Cables, an air hose and a water riser pass up the centre of a robot's waist, through a room full of gear grease. We need the fixed pipe that keeps the two apart; 150 a year.

Datum: underside of the base deck, z up.
- Deck: 60.3 mm bore, with four M6 threads from below on a 78 mm circle at 45°.
- Reducer: 60.4 mm bore above the deck, with an O-ring of 59 × 3 mm at z 43.
- Gear shaft turning round the pipe: 63 mm bore.
- Lip seal for a 60 mm shaft: z 204 to 212, turning at up to 175°/s.
- A slinger rests on the top end at z 215.
- Push-in edge bushes for a 50.8 mm bore go into both ends; the lower one has a 58 mm flange.

Under the deck there is room for 108 mm across and 15 mm down, screw heads included. Water drips on the top end. The pipe carries no load beyond seal friction.

The seal and the O-ring want a true 60 mm surface that never rusts, since a pitted track would let water into the grease. I turn the sleeve from 303 stainless hollow bar, held on the tailstock because it is long and thin, and grind the tracks where the seals run.

The outside is 59.96 mm. It slides through the deck and the reducer, and clears the 63 mm turning shaft by 1.5 mm all round. The bushes set the bore at 50.8 mm, which leaves a 4.6 mm wall.

A flange 92 mm across and 6 mm thick bears on the deck from below. Its four 6.6 mm holes put the M6 heads between the 58 mm bush flange and the rim. The tube stands 215 mm above the flange, so the slinger sits 3 mm over the seal. Edges are broken by 1 mm. On the outside of the top end, which has to enter O-ring and lip from below, that is too little: it would leave a blunt 45° edge 58 mm across, where a lip for a 60 mm shaft wants a lead-in of 15 to 30° down to 56 mm, and the lip might be cut. So the top has a smooth taper of 20° to the axis, 5.5 mm long, down to 56 mm. This starts at z 209.5, above the lip in the seal's lower half, and leaves the slinger a land 1.6 mm wide.

The model, in OpenSCAD:

```openscad
// Axis 1 sleeve.

$fn = 192;

FIT = 0.04;  // play of a pilot in its seat, off the diameter
CLEAR = 6.6;  // M6
SLEEVE_1 = [60, 50.8, 215];  // outside, bore, length; stainless, and ground where its seals run
SLEEVE_1_TAPER = [5.5, 20];  // length, and angle to the axis; smooth, since the top end enters O-ring and lip
SLEEVE_1_FLANGE = [92, 6];  // diameter, thickness
SLEEVE_1_BOLTS = [4, 78, 45];  // count, circle, start
edge = 1;  // chamfer on the outside corners and at the mouths of the bore
eps = 0.5;

module turned() {
    r = (SLEEVE_1[0] - FIT) / 2;
    bore = SLEEVE_1[1] / 2;
    top = SLEEVE_1[2];
    flange = SLEEVE_1_FLANGE[0] / 2;
    bottom = -SLEEVE_1_FLANGE[1];
    length = SLEEVE_1_TAPER[0];
    slope = tan(SLEEVE_1_TAPER[1]);

    rotate_extrude()
        polygon([
            // flange
            [flange - edge, bottom],
            [flange, bottom + edge],
            [flange, -edge],
            [flange - edge, 0],
            // sleeve and its taper
            [r, 0],
            [r, top - length],
            [r - length * slope, top],
            // bore
            [bore + edge, top],
            [bore, top - edge],
            [bore, bottom + edge],
            [bore + edge, bottom]
        ]);
}

module flange_screws() {
    count = SLEEVE_1_BOLTS[0];
    for (k = [0 : count - 1])
        rotate([0, 0, SLEEVE_1_BOLTS[2] + 360 * k / count])
            translate([SLEEVE_1_BOLTS[1] / 2, 0, -SLEEVE_1_FLANGE[1] - eps])
                cylinder(d = CLEAR, h = SLEEVE_1_FLANGE[1] + 2 * eps);
}

difference() {
    turned();
    flange_screws();
}
```
